Twelve of these, or 480,000 a year, turn loosely on the bowed bumper rod of a pool cleaner, so that it rolls over steps and ladder rungs instead of catching. The rod is 8 mm thick, straight for 80 mm from a flat shoulder 18 mm across, then bent to a radius of 262 mm; the twelve must fill 304 mm of it from the shoulder, follow the bend without a gap that shows the rod, and slide on over 9 mm barbs. A retainer then closes the stack, with a cup 14.6 mm across and 4.8 mm deep for the last roller's nose. Out of the water one may carry the cleaner's whole 24 N, and the pool is chlorinated.

Filling 304 mm with twelve gives a pitch of 25.3 mm. Each roller is 24.5 mm long, which leaves 0.8 mm between faces on average. On the 262 mm bend two neighbours tilt by 0.097 rad, and their rounded inner edges touch 9 mm from the axis, so each joint there needs 0.9 mm in the middle. The joints on the straight close up to give it.

That gap would bare the rod on the outside of the bend. So each roller has a 4.5 mm nose, 13 mm across at its root, that sits in the next one's cup, 14.6 mm across and 6 mm deep, with room to tilt.

Nothing keeps the gaps even, so the length and the nose allow for the worst. The twelve gaps add up to 9.6 mm, and the bend takes up about 8 mm of that. The other 1.6 mm or so can gather at one joint, which then opens to about 2.5 mm at the rod and 3.5 mm at the outer rim, and the nose still spans it. Rollers of 24 mm would leave over 7 mm to gather, and with a 3 mm nose some 5 mm of rod would show. Twelve in a row, without the last nose, are held to 294 mm, give or take 1 mm: a longer row could bind on the bend, and a shorter one could outrun the nose. The last nose clears the floor of the retainer's cup by 0.3 mm.

The first roller's cup needs a nose too, or the same 1.6 mm could open at the shoulder and show the rod. The strap's designer is asked for one on the shoulder, 13 mm across at its root and 4.5 mm long, like the roller's.

The 9.6 mm bore passes the 9 mm barbs. It also clears the curve: over its 23 mm length the rod bows by only 0.25 mm.

At 20 mm outside, the roller stands 1 mm proud of the shoulder, and the face round its cup rests on it. HDPE slides on the wet rod without a bush and is close to water in density, so twelve of them hardly change how the cleaner sits. The mould parts at the wide end.

The model, in CadQuery:

```python
"""Roller. Its nose nests in the next one's cup, so that the stack follows the bow."""

import cadquery as cq

ROLLER_D = 20
ROLLER_LENGTH = 24.5
ROLLER_BORE = 9.6
ROLLER_NOSE_D, ROLLER_NOSE, ROLLER_CUP_D, ROLLER_CUP_DEPTH = 13, 4.5, 14.6, 6  # the nose spans the whole stack's slack at one joint

r, bore, half = ROLLER_D / 2, ROLLER_BORE / 2, ROLLER_LENGTH / 2
roller = (
    cq.Workplane("XZ")
    .polyline([
        (ROLLER_CUP_D / 2, -half),
        (r, -half),
        (r - 0.3, half),
        (ROLLER_NOSE_D / 2, half),
        (ROLLER_NOSE_D / 2 - 0.4, half + ROLLER_NOSE),
        (bore + 0.2, half + ROLLER_NOSE),
        (bore, ROLLER_CUP_DEPTH - half),
        (ROLLER_CUP_D / 2 - 0.3, ROLLER_CUP_DEPTH - half),
    ])
    .close()
    .revolve(360, (0, 0, 0), (0, 1, 0))
    # the outer rim at the nose end is the second largest circle
    .edges("%CIRCLE")
    .edges(cq.selectors.RadiusNthSelector(-2))
    .fillet(0.8)
)

result = roller
```
